Two beams run across the robot's body and join its left and right frames. Each end needs a piece that turns the pinning direction by a right angle.

Datum is the first joint, with its axis along z. The second is at x = 8 mm, also along z. The third is at x = 16 mm with its axis along y, and the cross beam is pinned there, one 8 mm layer to the side. All joints take 4.8 mm snap pins with 5.9 × 1.5 mm flanges and 5.5 mm barbs that catch 0.8 mm below the face, from either side. In two of the four pieces a 4.76 mm rod runs through the first joint.

Frame parts lie in the next layers in z, so stay within 8 mm there. Pupils will lift the robot by these beams: allow 11 N along y at the third joint. 80,000 a year.

Lifting puts 11 N at 8 mm from the second pin, or 88 N mm. The section through that hole has a modulus of about 40 mm³, so the stress is near 2 MPa and ABS will do.

The piece is moulded and parts across the middle of its thickness. The first two holes are formed by core pins in the opening direction. The third lies in the parting plane, so two slides form it, one from each side.

All three holes are alike: 4.9 mm at the middle, with a 6.2 × 0.8 mm counterbore at both ends. The body is 7.4 mm wide round the first two. At the third it becomes a block 7.8 mm across, because there the pin runs through the width and needs a full layer between its flange and barbs. Pockets between the first two holes leave a 1.4 mm web. The stretch beside the third hole stays solid.

The part in CadQuery (millimetres):

```python
"""Cross block. Two pin holes along Z, and a third across them along Y."""

import math
import cadquery as cq

PITCH = 8
DRAFT = 0.6
BEAM_W = 7.4
BEAM_T = 7.8
HOLE_D, CBORE_D, CBORE_H = 4.9, 6.2, 0.8
HOLE_BOSS_D, POCKET_W, WEB_T = 7, 5, 1.4
LEAD_IN = 0.3


def pin_hole_profile():
    """Half section of a counterbored pin hole about X; it is narrowest in the middle, where the core pins meet."""
    end, floor, slope = BEAM_T / 2, BEAM_T / 2 - CBORE_H, math.tan(math.radians(DRAFT))
    mouth = HOLE_D / 2 + slope * (floor - LEAD_IN)
    half = [(end, 0), (end, CBORE_D / 2), (floor, CBORE_D / 2 - slope * CBORE_H), (floor, mouth + LEAD_IN), (floor - LEAD_IN, mouth)]
    return half + [(0, HOLE_D / 2)] + [(-x, r) for x, r in reversed(half)]


def pin_hole():
    return cq.Workplane("XY").polyline(pin_hole_profile()).close().revolve(360, (0, 0, 0), (1, 0, 0))


def web_pockets(pitch):
    """What is cored out of both faces of a beam between two holes."""
    bosses = (
        cq.Workplane("XY", origin=(0, 0, CBORE_H - BEAM_T / 2))
        .pushPoints([(-pitch / 2, 0), (pitch / 2, 0)])
        .circle(HOLE_BOSS_D / 2)
        .extrude(BEAM_T / 2, taper=-DRAFT)
    )
    return (
        cq.Workplane("XY", origin=(0, 0, -BEAM_T / 2))
        .rect(pitch, POCKET_W)
        .extrude((BEAM_T - WEB_T) / 2, taper=DRAFT)
        .cut(bosses)
        .mirror("XY", union=True)
    )


pockets = web_pockets(PITCH)
block = (
    cq.Workplane("XY")
    .moveTo(0, BEAM_W / 2)
    .threePointArc((-BEAM_W / 2, 0), (0, -BEAM_W / 2))
    .lineTo(2 * PITCH - BEAM_W / 2, -BEAM_W / 2)
    .lineTo(2 * PITCH - BEAM_W / 2, -BEAM_T / 2)
    .lineTo(2 * PITCH + BEAM_W / 2, -BEAM_T / 2)
    .lineTo(2 * PITCH + BEAM_W / 2, BEAM_T / 2)
    .lineTo(2 * PITCH - BEAM_W / 2, BEAM_T / 2)
    .lineTo(2 * PITCH - BEAM_W / 2, BEAM_W / 2)
    .close()
    .extrude(BEAM_T / 2, taper=DRAFT)
    .mirror("XY", union=True)
)
for x in (0, PITCH):
    block = block.cut(pin_hole().rotate((0, 0, 0), (0, 1, 0), 90).translate((x, 0, 0)))
block = block.cut(pin_hole().rotate((0, 0, 0), (0, 0, 1), 90).translate((2 * PITCH, 0, 0)))
block = block.cut(pockets.translate((PITCH / 2, 0, 0)))

result = block
```
